Design one contact that serves both free ends of a battery: at one it meets a C cell's plus cap, at the other it seats a coil spring.

Take the cell's axis as origin, y pointing out of the tray's open side, z toward the cell. The contact slides in along −y.
- Slot: 16.3 mm wide, 0.55 mm deep, closed at y = −9.0. Plastic ribs overlap its side edges by about 1.2 mm.
- The slot's back wall has a window 3 mm wide, centred at x = −4.8. Its edge nearest the open side is at y = +0.3.
- The tray's rim is at y = +2.5; a steel plate lies at y = +15.3.
- Plus cap: 7 mm across, its face 1.4 mm from the slot's back wall.
- Spring: 8.5 mm outside, 7.1 mm inside, soldered on, pressing with 9.5 N.
- A thin lead or a 0.5 mm fuse leg is soldered on outside the tray.

It carries 0.42 A in damp air, and must not pull out with the wire. 60,000 a year.

One stamping can do both jobs if a single raised pip suits cap and spring. The pip is 1 mm high: with 0.4 mm sheet it reaches the cap's face at 1.4 mm. Its foot is 6 mm across, so it also centres the 7.1 mm bore of the spring.

Phosphor bronze strip is springy, conducts well and solders; nickel plating keeps the contact face sound in damp air. At this number a progressive die makes it.

The plate is 16 mm wide and runs from y = −9 to +5. A lug, 4 mm wide with a 1.5 mm hole, goes on to y = 9.5, so soldering happens clear of the plastic and still 5.8 mm short of the steel plate.

A tongue 2 mm wide and 7.5 mm long is lanced at x = −4.8 and bent back by 5°. Its tip stands 7.5 × sin 5° = 0.65 mm behind the plate, springs into the window and catches its edge after 0.3 mm of play.

CAD program (OpenSCAD, mm):

```openscad
// End contact.

$fn = 96;

// top and foot from the cell's axis
CONTACT_T = 0.4;
CONTACT_W = 16;
CONTACT_TOP = 5;
CONTACT_FOOT = 9;
CONTACT_CORNER = 0.5;
PIP_D = 4;
PIP_H = 1;
LUG_W = 4;
LUG_L = 4.5;
LUG_HOLE = 1.5;
BARB_W = 2;
BARB_L = 7.5;
BARB_RISE = 5;
BARB_X = 4.8;
LUG_Y = CONTACT_TOP + LUG_L / 2;
eps = 0.01;

// The flank runs on below the base by eps.
module pip() {
    translate([0, 0, -eps])
        cylinder(h = PIP_H + eps, r1 = PIP_D / 2 + PIP_H + eps, r2 = PIP_D / 2);
}

module barb(t = CONTACT_T) {
    translate([-BARB_W / 2, 0, -t / 2])
        cube([BARB_W, BARB_L, t]);
}

// A contact plate. Its embossed pips meet a cell's cap or seat a spring;
// its lanced barb springs into a window of the tray.
module contact(pips, barb_x) {
    root = [barb_x, -BARB_L, CONTACT_T / 2];

    difference() {
        union() {
            linear_extrude(CONTACT_T) children();
            for (x = pips) translate([x, 0, CONTACT_T]) pip();
        }
        for (x = pips) translate([x, 0, 0]) pip();
        translate(root) barb(CONTACT_T + 2 * eps);
    }
    translate(root) rotate([-BARB_RISE, 0, 0]) barb();
}

module outline() {
    difference() {
        // outer corners, then inner ones
        offset(r = -CONTACT_CORNER) offset(delta = CONTACT_CORNER)
        offset(r = CONTACT_CORNER) offset(delta = -CONTACT_CORNER)
        union() {
            translate([0, (CONTACT_TOP - CONTACT_FOOT) / 2])
                square([CONTACT_W, CONTACT_TOP + CONTACT_FOOT], center = true);
            translate([0, LUG_Y])
                square([LUG_W, LUG_L], center = true);
        }
        translate([0, LUG_Y]) circle(d = LUG_HOLE);
    }
}

contact([0], -BARB_X) outline();
```
